The operator sets a lamp's brightness with a fingertip at the front of an instrument, without looking. Design the dial. It turns about a vertical axis in a slot of the front cover, 43 wide. Take the slot's floor as zero; its roof is at 9. The cover's face lies about 12 mm in front of the axis.

A potentiometer above sends its shaft down into the dial. The shaft is 6 mm across, with a flat 1.5 from the axis whose two long edges are rounded 0.6, and its tip is at 1.5. The flat ends at 8, and the potentiometer's body begins at 8.8. It turns through 300°.

The dial must follow without dead travel, and must push on by hand and stay on. It is touched with gloves and wiped with alcohol. We build 600 instruments a year.

Only the edge is touched, so the dial is a flat wheel 40 across that stands about 8 mm out of the cover. It is 7 high, 1 clear of floor and roof. Forty flutes, 0.6 deep, give a gloved finger grip.

Dead travel would come from a loose D bore. The bore is 0.04 over the shaft, and three crush ribs opposite the flat press flat on flat, whatever the scatter of shaft and moulding. The same press keeps the dial on, with no screw. A chamfer at the upper mouth leads the shaft in.

Underneath, the wheel is hollow: a hub, a 2.5 mm web and a 2.5 mm rim, so that no thick section sinks and spoils the edge. ABS in a plain two-plate mould forms flutes, ribs and D bore in one shot. The gate sits on the rim opposite the middle setting, so it shows only near the ends of the turn.

CAD program (CadQuery, mm):

```python
"""Brightness dial. Three crush ribs press its flat on that of the shaft. z = 0 is its underside, 1 above the slot's floor"""

from math import cos, radians, sin, sqrt
import cadquery as cq


def polar(r, angle, *z):
    return (r * cos(radians(angle)), r * sin(radians(angle)), *z)


RIB_R = 0.6
CRUSH_ANGLES = (100, 180, 260)
DIAL_D = 40
DIAL_H = 7
POT_SHAFT_D, POT_FLAT = 6, 1.5


def d_shape(d, flat, depth, corner):
    """A round with one flat, 'flat' from the axis."""
    half = sqrt(d * d / 4 - flat * flat)
    return (
        cq.Workplane("XY")
        .moveTo(flat, half)
        .threePointArc((-d / 2, 0), (flat, -half))
        .close()
        .extrude(depth)
        .edges("|Z")
        .fillet(corner)
    )


def fluted(d, count, flute_d, depth, height, taper):
    """Finger flutes round a knob; their own radius grows by 'taper' over its height."""
    flute = cq.Solid.makeCone(flute_d / 2, flute_d / 2 + taper, height)
    return (
        cq.Workplane("XY")
        .polarArray(d / 2 + flute_d / 2 - depth, 180 / count, 360, count)
        .eachpoint(lambda loc: flute.moved(loc))
    )


r = DIAL_D / 2
part = (
    cq.Workplane("XZ")
    .polyline([
        (0, 0), (5, 0), (5.1, DIAL_H - 2.5), (r - 2.7, DIAL_H - 2.5),
        (r - 2.5, 0), (r, 0), (r - 0.2, DIAL_H), (0, DIAL_H),
    ])
    .close()
    .revolve(360, (0, 0), (0, 1))
)
part = part.edges("%CIRCLE").edges(">>Z[-2]").fillet(1)
part = part.faces(">Z").edges("%CIRCLE").fillet(0.8)

part = part.cut(d_shape(POT_SHAFT_D + 0.04, POT_FLAT, DIAL_H, RIB_R))
part = (
    part.faces(">Z")
    .edges(cq.selectors.BoxSelector((-4, -4, DIAL_H - 1), (4, 4, DIAL_H + 1), boundingbox=True))
    .chamfer(0.3)
)

rib = cq.Solid.makeCone(0.79 / 2, 0.68 / 2, DIAL_H - 1)
ribs = (
    cq.Workplane("XY")
    .pushPoints([polar(POT_SHAFT_D / 2 + 0.28, angle) for angle in CRUSH_ANGLES])
    .eachpoint(lambda loc: rib.moved(loc))
)
part = part.union(ribs)
part = part.cut(fluted(DIAL_D, 40, 1.5, 0.6, DIAL_H, 0.15))

result = part
```
